In each inside corner of a small control housing, a bent cover meets an upright guard plate at a right angle. This part joins the two. Heights are from the housing's base.

- Cover wall: M3 screws at heights 22 and 73, entering 6 mm.
- Guard plate: M3 screws at heights 15 and 80, entering 5 mm.
- Each screw lies 5 mm from the neighbouring wall's inner face.
- The guard's lower bend ends at height 6. The cover's upper bend starts at 101. The part must lie flat on both walls and touch neither bend.
- The same part must serve all four corners.
- It carries handling loads and knocks on the guards.

Yearly need: 600.

Screws 5 mm from each wall call for a 10 mm square bar, with every thread on its centre line. It is cut 92 mm long, from height 7 to 99. That leaves 1 mm to the lower bend and 2 mm to the upper one, so both faces seat flat.

All four M3 threads run right through. Turned half round about its length or swapped, the same post then fits left, right, front and rear. It has one way up: end for end, every thread would lie 11 mm too high. The cover's and the guard's threads are 7 mm apart in height, because screws that enter 6 and 5 mm would otherwise meet at the middle of a 10 mm bar.

Sawn 6061-T6 with one tapping jig is enough. No face needs machining, since drawn bar is flat and square as bought, and inside the housing it needs no coating.

The part in CadQuery (millimetres):

```python
"""Control post. Its foot is at z = 0, which is height 7 in the housing; the cover's threads run along x, the guard's along y."""

import cadquery as cq

CONTROL_POST, CONTROL_POST_Z = 10, (7, 99)
GUARD_SCREW_Z, COVER_SCREW_Z = (15, 80), (22, 73)

result = (
    cq.Workplane("XY")
    .box(CONTROL_POST, CONTROL_POST, CONTROL_POST_Z[1] - CONTROL_POST_Z[0], centered=(True, True, False))
    .copyWorkplane(cq.Workplane("YZ", origin=(CONTROL_POST / 2, 0, 0)))
    .pushPoints([(0, z - CONTROL_POST_Z[0]) for z in COVER_SCREW_Z])
    .hole(3)
    .copyWorkplane(cq.Workplane("XZ", origin=(0, -CONTROL_POST / 2, 0)))
    .pushPoints([(0, z - CONTROL_POST_Z[0]) for z in GUARD_SCREW_Z])
    .hole(3)
)
```
